Close the connector box at the back of a robot's base, and carry the small battery board inside it. One a robot, 60 a year.

Datum: the middle of the box's flat rear face. The face is 85 mm high; it is 130 mm wide at the bottom and 126 mm at the top, with corners of 5 mm at the top. Its window is 102 x 64 mm. There are M4 threads at ±56 mm across and ±35 mm up and down.

The board is 92 x 56 mm and stands on 10 mm threaded spacers, M3, on an 82 x 46 mm pattern. With its two cells it must come out through the window together with the lid, so that the cells can be changed. Dust and a little oil mist; no load beyond handling.

Nothing loads this lid, so a flat plate will do: 2 mm 5052-H32, laser cut, tumbled and painted. There is no fold, because the box's face is flat and four M4 screws pull the plate down on it.

I make it 126 x 83 mm. That is the box's width at its narrow top, so the lid overhangs nowhere; at the bottom the casting shows 2 mm on each side. In height it stays 1 mm inside at both edges, which hides the casting's tolerance. It still overlaps the window by 12 mm at the sides and 9.5 mm above and below.

Four 3.4 mm holes take the spacers' screws from outside. The board then hangs on the lid's inner side and passes the window with 5 mm and 4 mm to spare, so undoing four screws brings out lid, board and cells in one piece.

The part in CadQuery (millimetres):

```python
"""Connector lid."""

import cadquery as cq

CLEAR = {3: 3.4, 4: 4.5, 5: 5.5, 6: 6.6, 8: 9, 10: 11}
BOX_HALF = 65
BOX_Z0 = 11
BOX_Z1 = 96
BOX_LID_T = 2
BOX_TAPER = 2  # of each side, from floor to top
BOX_SCREWS = [(y, z) for y in (-56, 56) for z in (-35, 35)]
BOARD_HOLES = (82, 46)

lid = (
    cq.Workplane("XY")
    .box(2 * (BOX_HALF - BOX_TAPER), BOX_Z1 - BOX_Z0 - 2, BOX_LID_T, centered=(True, True, False))
    .edges("|Z")
    .fillet(5)
)
lid = (
    lid.faces(">Z")
    .workplane(origin=(0, 0, BOX_LID_T))
    .pushPoints(BOX_SCREWS)
    .hole(CLEAR[4])
)
lid = (
    lid.faces(">Z")
    .workplane(origin=(0, 0, BOX_LID_T))
    .rect(*BOARD_HOLES, forConstruction=True)
    .vertices()
    .hole(CLEAR[3])
)

result = lid
```
